Task: hold the outer bearing of a motor shaft in a leg drive, and let a fitter move that shaft to tension the belt.

Datum is the centre of a 26 mm bore in a 4 mm strut. The shaft's axis normally lies 1.5 mm from it, square to the belt's pull, and must move 0.8 mm each way along the pull. The bearing is 12 x 21 x 5 with a 23 x 1 flange, which lies just inside the strut's inner face. It takes about 700 N. An M3 thread for locking sits in the strut 16.5 mm from the datum, toward the driven joint.

On the outer side there are 7 mm up to a cover, and a post stands 22.5 mm away beyond the thread. The fitter works from that side with the cover off. The shaft's motor slides along the pull in a straight guide, with 0.05 mm of play to each side. The strut can swing about the driven joint's shaft, 124 mm from the motor's, once its two M3 screws are slack. They pass through 3.4 mm holes 52 and 76 mm from that joint, under a circuit board. The setting must not slip in use. Eighty a year, four to a suit.

The bearing sits off centre in a round bush, so turning the bush moves the shaft. With a 1.5 mm throw, 0.8 mm takes asin(0.8 / 1.5) = 32° each way.

At either end the bush would also shift the shaft 1.5 - √(1.5² - 0.8²) = 0.23 mm across the pull, which the motor's guide doesn't allow. So the fitter takes the circuit board off and slackens the strut's two screws before turning the bush, and tightens them afterwards. The strut then swings aside instead: 0.23 x 76 / 124 = 0.14 mm at the farther screw, within the 0.2 mm that its hole leaves.

The throw is small against the 13 mm radius of the bush. The belt's pull can turn it back only if friction is below 1.5 / 13 = 0.12. An M3 screw through a curved slot in the ear makes sure. The slot spans the same 32° each way.

The piece is milled from 7075-T6, because beside the 21 mm seat the bush's wall thins to 1 mm. The ear is 2 mm thick and rests on the strut. The seat runs 0.8 mm into it, so the bearing's end stays free. On top is a hexagon, 10 mm across flats and 4 high, for an ordinary socket. That makes 6 mm above the strut, under the cover's 7. The ear's rounded corners swing 21.7 mm out and miss the post.

CAD program (build123d, mm):

```python
"""Belt eccentric."""

from functools import cache
from math import acos, asin, cos, degrees, radians, sin, tan
from build123d import *

CLEAR = {3: 3.4, 4: 4.5, 5: 5.5, 6: 6.6, 8: 8.4}
LEAD_IN, PRESS = 0.5, 0.02  # chamfer of a bore; how much under size the holes for dowels and bearings are
TAKE_UP = 0.8  # the motor slides this far each way to tension the belt
STRUT_T = 4
STRUT_BEARING = (12, 21, 5)
STRUT_SEAT = STRUT_BEARING[1] - PRESS
ECCENTRIC_D, ECCENTRIC_THROW, ECCENTRIC_EAR, ECCENTRIC_LOCK, ECCENTRIC_HEX = 26, 1.5, 2, 16.5, 10
PZ = (0, 0, 1)
NZ = (0, 0, -1)
ORIGIN = (0, 0, 0)
UP, DOWN = (Align.CENTER, Align.CENTER, Align.MIN), (Align.CENTER, Align.CENTER, Align.MAX)
CUT = Mode.SUBTRACT


def spot(origin=ORIGIN, z=PZ, x=None):
    """A place at origin whose Z axis points along z."""
    return Location(Plane(origin, x_dir=x, z_dir=z))


def polar(r, angle):
    return r * cos(radians(angle)), r * sin(radians(angle))


def corner(before, at, after, r):
    """Start, middle and end of the arc that rounds a corner."""
    a, b = (before - at).normalized(), (after - at).normalized()
    half = acos(a.dot(b)) / 2
    return at + a * (r / tan(half)), at + (a + b).normalized() * (r / sin(half) - r), at + b * (r / tan(half))


def outline(points, r=0, mode=Mode.ADD):
    """A polygon in the open sketch; a point's third number, or r, rounds its corner."""
    flat = [Vector(p[0], p[1]) for p in points]
    radii = [p[2] if len(p) > 2 else r for p in points]
    turns = [corner(flat[k - 1], p, flat[(k + 1) % len(flat)], radii[k]) if radii[k] else (p,) for k, p in enumerate(flat)]
    edges = []
    for last, turn in zip(turns[-1:] + turns, turns):
        if (turn[0] - last[-1]).length > 1e-6:
            edges.append(Edge.make_line(last[-1], turn[0]))
        if len(turn) > 1:
            edges.append(Edge.make_three_point_arc(*turn))
    face = Face(Wire(edges))
    add(face if face.normal_at().Z > 0 else -face, mode=mode)


def arc_slot(r, start, end, width):
    """A slot round the origin in which a pin travels from one angle to the other."""
    SlotArc(Edge.make_three_point_arc(polar(r, start), polar(r, (start + end) / 2), polar(r, end)), width, mode=CUT)


def drill(points, normal, d, deep):
    with Locations(*[spot(p, normal) for p in points]):
        Cylinder(d / 2, deep, align=DOWN, mode=CUT)


def sink(points, normal, small, large):
    with Locations(*[spot(p, normal) for p in points]):
        Cone(small / 2, large / 2, (large - small) / 2, align=DOWN, mode=CUT)


def seat(point, normal, d, deep):
    """An H7 bore with its lead-in."""
    drill([point], normal, d, deep)
    sink([point], normal, d, d + 2 * LEAD_IN)


def boss(points, normal, d, high):
    with Locations(*[spot(p, normal) for p in points]):
        Cylinder(d / 2, high, align=UP)


@cache
def make_belt_eccentric():  # turned with a 10 mm socket while the case is off, it pushes the motor out; the belt's pull can't turn it back
    turn = degrees(asin(TAKE_UP / ECCENTRIC_THROW))
    with BuildPart() as bush:
        with BuildSketch():
            outline([(-ECCENTRIC_LOCK - 4, -13.5, 8), (14, -13.5, 12), (14, 13.5, 12), (-ECCENTRIC_LOCK - 4, 13.5, 8)])
            arc_slot(ECCENTRIC_LOCK, 180 - turn, 180 + turn, CLEAR[3])
        extrude(amount=ECCENTRIC_EAR)
        with BuildSketch(Plane.XY.offset(ECCENTRIC_EAR)):
            RegularPolygon(ECCENTRIC_HEX / 2, 6, major_radius=False)
        extrude(amount=4)
        boss([ORIGIN], NZ, ECCENTRIC_D - 0.04, STRUT_T)
        seat((0, -ECCENTRIC_THROW, -STRUT_T), NZ, STRUT_SEAT, STRUT_T + 0.8)
    return bush.part


result = make_belt_eccentric()
```
